Two folding blades of a drone propeller pivot between a lower holder and this upper piece, which steadies the tops of their pivots. From the rotor's axis, M5 pivot screws stand 28 mm either side in 12 mm high bushes, each with an 18 mm sliding washer that must be backed all over; two M4 screws with spacers of the same height stand 11 mm either side at right angles to them. At 6,200 rpm each blade pulls outward with 2.1 kN, of which 1.1 kN comes to this piece, and 12,000 are needed a year for outdoor use.

The blades pull in opposite directions, so this piece is mainly a flat tie between two screws. A 3 mm plate of 6061-T6 does that, and at 12,000 a year one compound die can pierce and blank it in a stroke.

The outline is a long hexagon with 9 mm corners, 78 mm long and about 37 mm wide. It is widest at the middle, where three holes lie in line across it. At the pivots it is still 24.4 mm wide and extends 11 mm past the screw's centre, so it covers the 18 mm washer.

The weakest section is through a pivot hole: 1,100 N / ((24.4 - 5.2) x 3) = 19 MPa.

The holes are 5.2 mm for the pivots, 4.5 mm for the spacer screws and 8 mm in the middle. The plate is symmetrical both ways, so it can't be fitted wrongly.

CAD program (FreeCAD, mm):

```python
"""Holder cap."""

import FreeCAD as App
import Part
from FreeCAD import Vector

CLEAR = {2.5: 2.9, 3: 3.4, 4: 4.5, 5: 5.5}
SHAFT_PILOT = (8, 7)
HOLDER_CAP_T = 3
HOLDER_SCREW_Y = 11
BLADE_PIVOT = 28
HOLDER_PLAN, HOLDER_CORNER = [(-39, -9.5), (0, -19), (39, -9.5), (39, 9.5), (0, 19), (-39, 9.5)], 9


def bores(shape, d, points, z0, z1):
    return shape.cut([Part.makeCylinder(d / 2, z1 - z0, Vector(x, y, z0)) for x, y in points])


CENTRE = [(0, 0)]
HOLDER_SCREWS = [(0, -HOLDER_SCREW_Y), (0, HOLDER_SCREW_Y)]
BLADE_PIVOTS = [(BLADE_PIVOT, 0), (-BLADE_PIVOT, 0)]

outline = Part.makePolygon([Vector(x, y, 0) for x, y in [*HOLDER_PLAN, HOLDER_PLAN[0]]])
cap = Part.Face(outline).extrude(Vector(0, 0, HOLDER_CAP_T))
cap = cap.makeFillet(HOLDER_CORNER, [e for e in cap.Edges if e.BoundBox.ZLength > HOLDER_CAP_T / 2])
cap = bores(cap, SHAFT_PILOT[0], CENTRE, 0, HOLDER_CAP_T)
cap = bores(cap, CLEAR[4], HOLDER_SCREWS, 0, HOLDER_CAP_T)
cap = bores(cap, 5.2, BLADE_PIVOTS, 0, HOLDER_CAP_T)

result = cap
Part.show(result)
```
